- Anchors a tail boom to the wing at the rear of its two screws. One per boom, 300 a year.
- Datum: the boom's middle plane and the height of the wing's chord line, z up, in mm.
- Above: the wing's underside at z -6, sloping 2.1° along the boom. An M6 screw comes down square to it and reaches 12.9 past that face.
- Through it: the boom's carbon tube, 44 across, centred at z -78, to which the load must go.
- Around it: the boom's thin shell, 58 wide inside, with its floor near z -120.
- Two 3 mm leads pass along the boom, 13 either side of the middle at z -43.
- With the tail pushed down by full elevator at 3 g, the screw pulls with about 1.8 kN.
- The boom is unscrewed for transport.

The screw is undone at every transport, so the thread has to be metal. M6 in 6061 with 12.9 mm of engagement, over twice its diameter, holds 1.8 kN without an insert; the screw itself sees 1,800 / 20 = 90 MPa.

I cut the block from 12.7 mm plate by laser, then mill the top to the wing's 2.1° so that it bears flat, and tap it 15 mm deep. The outline fills the boom's shell, so the shell is bonded to it too.

The tube passes a 44.2 mm hole, which leaves 0.1 mm of glue all round. Under the tube 7 mm of metal remains, and the block ends there, at z -107. Two upright slots, 13 mm wide, let the leads by. They start at z -24.5, just below the tapped hole, and leave 15 mm of metal between them and about 8 mm to the outer edges.

The model, in CadQuery:

```python
"""Rear hardpoint, drawn lying flat: x across the boom, y up from the wing's chord line (the brief's z), z forward."""

import math
import cadquery as cq

BOND = 0.1
WING_BOTTOM = ((0, 0), (0, -0.024), (0.03, -0.0335), (0.075, -0.0333), (0.2, -0.0288))
ROOT_CHORD = 560
WING_WALL = 0.9
BOOM_BOLT_Y = (205, 415)
DRAFT = 1.5
FRAME_GAP = 0.2
BOOM_HALF = 30
BOOM_TOP = -11
BOOM_BOTTOM = -117
BOOM_FULL = 3
BOOM_NOSE, BOOM_NOSE_Z, BOOM_TAPER, BOOM_END, BOOM_WALL = 18, -22, 1985, 2165, 0.9
BOOM_TUBE = (44, 42)
BOOM_TUBE_Z = -78
HARDPOINT = 12.7
HARDPOINT_FOOT = -107


def tan(degrees):
    return math.tan(math.radians(degrees))


def cos(degrees):
    return math.cos(math.radians(degrees))


def sin(degrees):
    return math.sin(math.radians(degrees))


def ease(v, start, end):
    """Runs smoothly from 0 at start to 1 at end."""
    t = min(max((v - start) / (end - start), 0), 1)
    return t * t * (3 - 2 * t)


def swell(run, length, power):
    """A rounded end: 0 at its tip, 1 from length on."""
    return math.sqrt(1 - (1 - min(run / length, 1)) ** power)


def boom_row(y, wall=0.0):
    run, tail = y - BOOM_NOSE - wall, max(y - BOOM_TAPER, 0) / (BOOM_END - BOOM_TAPER)
    half = (BOOM_HALF - wall) * swell(run, 170 - wall, 2.2) - (BOOM_HALF - 2.5) * tail**2
    mid = BOOM_NOSE_Z + ((BOOM_TOP + BOOM_BOTTOM) / 2 - BOOM_NOSE_Z) * ease(y, BOOM_NOSE, 620)
    top = BOOM_NOSE_Z + (12 - wall - BOOM_NOSE_Z) * swell(run, 170 - wall, 2.2) - (12 - BOOM_TOP) * ease(y, 380, 720) - 12 * tail**2
    bottom = BOOM_NOSE_Z + (BOOM_BOTTOM - 5 + wall - BOOM_NOSE_Z) * swell(run, 230 - wall, 2.3) + 5 * ease(y, 300, 900)
    full = 2.2 + (BOOM_FULL - 2.2) * ease(y, BOOM_NOSE, 250)
    return half, bottom, top, mid, full, full


def row_edge(sketch, row, side=1):
    """One side of a section, from top to bottom, with draft at the parting."""
    half, bottom, top, mid, above, below = row
    points = []
    for a in range(0, 181, 9):
        high, full = (top - mid, above) if a < 90 else (mid - bottom, below)
        reach = (abs(cos(a)) ** full + abs(sin(a)) ** full) ** (-1 / full)
        x = half * reach * sin(a) if a < 180 else 0
        points.append((side * x, mid + (high - tan(DRAFT) * x) * reach * cos(a)))
    step = half * math.pi / 20
    ways = [(way * side * step, -tan(DRAFT) * step) for way in (1, -1)]
    return sketch.spline(points, tangents=ways, parameters=list(range(21)), scale=False)


def slope(shape):
    """Of an aerofoil's flat rear face."""
    return abs(shape[-1][1]) / (1 - shape[-1][0])


FLOOR_SLOPE = math.degrees(math.atan(slope(WING_BOTTOM)))


def boom_section(sketch, y):
    """The room in the boom less the glue line, with the tube's bore."""
    row = boom_row(y, BOOM_WALL + FRAME_GAP)
    outline = row_edge(row_edge(sketch, row, 1), row, -1).wire()
    return outline.pushPoints([(0, BOOM_TUBE_Z)]).circle(BOOM_TUBE[0] / 2 + BOND)


def hardpoint_top(k):
    """The middle of the face that bears on the wing, z out of it."""
    height = (BOOM_BOLT_Y[k] - ROOT_CHORD) * sin(FLOOR_SLOPE) - WING_WALL * cos(FLOOR_SLOPE)
    return cq.Plane(origin=(0, height, 0), xDir=(1, 0, 0), normal=(0, cos(FLOOR_SLOPE), sin(FLOOR_SLOPE)))


HARDPOINT_THREAD, HARDPOINT_LEAD_Z = 15, -43


def hardpoint_outline(k):
    sketch = cq.Workplane("XY", origin=(0, 0, -HARDPOINT / 2))
    return (
        boom_section(sketch, BOOM_BOLT_Y[k] - HARDPOINT / 2)
        .pushPoints([(-14, HARDPOINT_LEAD_Z + 6), (14, HARDPOINT_LEAD_Z + 6)])
        .slot2D(12 + 13, 13, 90)
    )


k = 1

top = hardpoint_top(k)
below_foot = cq.Workplane("XY").box(100, 50, 50).translate((0, HARDPOINT_FOOT - 25, 0))
above_top = cq.Workplane(top).rect(100, 100).extrude(50)

block = (
    hardpoint_outline(k)
    .extrude(HARDPOINT)
    .cut(below_foot)
    .cut(above_top)
    .cut(cq.Workplane(top).circle(3).extrude(-HARDPOINT_THREAD))
    .cut(cq.Workplane(top).circle(2.5).extrude(-(HARDPOINT_THREAD + 3)))
)

result = block
```
